Between the root and the boom fitting of a UAV wing, the skin ahead of the main spar is unsupported for 241 mm. One rib, 145 mm from the root, must hold it to shape against about 30 N of lift in a 4 g pull-up. At its outboard face the leading edge lies 4.0 mm behind the root's; measured from the root's, a nose strip ends at y 11 and the spar's front face is at y 105. The skins are 0.8 mm thick, flat below and 45 mm above that at the spar. It is bonded to all of them. Forty a year, alike for left and right.

Thirty newtons is almost nothing for a rib 94 mm long, so weight and an accurate outline decide. Birch plywood of 2 mm, laser-cut, gives both, and the edge is still wide enough to glue to the skin.

The leading edge sweeps back, so the section shrinks across the rib's thickness. The outline follows the smaller, outboard face; the glue fills the rest, and the skin is never pushed out into a ridge.

One slot, 74 × 22 mm with round ends, takes out the middle. It leaves 7 mm of wood along the bottom and toward the spar, and 14 mm above it at the spar. The ends stay square to the chord, so the piece can be turned over for the other wing.

The model, in CadQuery:

```python
"""Nose rib 1."""

import math
import cadquery as cq


def sin(degrees):
    return math.sin(math.radians(degrees))


def cos(degrees):
    return math.cos(math.radians(degrees))


BOND = 0.1  # glue line
RIB_T = 2
PANEL = 1612
SWEEP = 44
NOSE_Z, NOSE_BOWS, LAND = 11, ((400, 4), (40, 16)), 1  # height of the leading edge; radius and angle of the bows under it; straight between bows
WING_T, TOP_BOWS = 45, ((150, 10), (90, 20), (40, 24))  # the top is rolled in bows ahead of its crest
SKIN = 0.8
NOSE_STRIP = 7  # depth of the cedar moulding on which both skins lap
SPAR_Y = 108
SPAR_T = 6
NOSE_RIB_X = (145, 460, 660, 860, 1110, 1360)


def leading_edge(x):
    return SWEEP * x / PANEL


def curl(bows, inset=0):
    """A sheet that leaves its flat at the origin and curls up: the run and rise of each bow's start, middle and end, and of the straight after it."""
    turned, run, rise, marks = 0, 0, inset, []
    for radius, angle, straight in bows:
        arc = [(run + (radius - inset) * (sin(a) - sin(turned)), rise + (radius - inset) * (cos(turned) - cos(a))) for a in (turned, turned + angle / 2, turned + angle)]
        turned += angle
        run, rise = arc[2][0] + straight * cos(turned), arc[2][1] + straight * sin(turned)
        marks += [arc, [arc[2], (run, rise)]] if straight else [arc]
    return marks


def round_nose(bows, high):
    """The bows with their straights, and a last one that stands upright at the given height."""
    bows, turned = [(*bow, LAND) for bow in bows], sum(angle for _, angle in bows)
    return [*bows, ((high - curl(bows)[-1][-1][1]) / cos(turned), 90 - turned, 0)]


def through(outline, points):
    """The outline, carried on from the first of the points through the others."""
    return outline.threePointArc(*points[1:]) if len(points) == 3 else outline.lineTo(*points[1])


WING_NOSE, TOP_NOSE = round_nose(NOSE_BOWS, NOSE_Z), round_nose(TOP_BOWS, WING_T - NOSE_Z)
NOSE_RUN, TOP_RUN = (curl(bows)[-1][-1][0] for bows in (WING_NOSE, TOP_NOSE))

SPAR_FRONT = SPAR_Y - (SPAR_T + BOND) / 2


def wing_room(x, inset=SKIN + BOND):
    """The outline inside the skins at station x, from the spar forward along the bottom and back along the top."""
    bottom, top = leading_edge(x) + NOSE_RUN, leading_edge(x) + TOP_RUN
    outline = cq.Workplane("YZ").moveTo(SPAR_FRONT, inset).lineTo(bottom, inset)
    for marks in curl(WING_NOSE, inset):
        outline = through(outline, [(bottom - run, rise) for run, rise in marks])
    for marks in curl(TOP_NOSE, inset)[::-1]:
        outline = through(outline, [(top - run, WING_T - fall) for run, fall in marks[::-1]])
    return outline.lineTo(SPAR_FRONT, WING_T - inset).close()


x = NOSE_RIB_X[0]

start = leading_edge(x + RIB_T / 2) + NOSE_STRIP + BOND / 2
nose_strip = cq.Workplane("YZ").rect(start, WING_T, centered=False).extrude(RIB_T, both=True)
opening = (
    cq.Workplane("YZ")
    .center((start + SPAR_FRONT) / 2 + 3, 19)
    .slot2D(SPAR_FRONT - start - 20, 22)
    .extrude(RIB_T, both=True)
)
rib = wing_room(x + RIB_T / 2).extrude(RIB_T / 2, both=True).cut(nose_strip).cut(opening)

result = rib
```
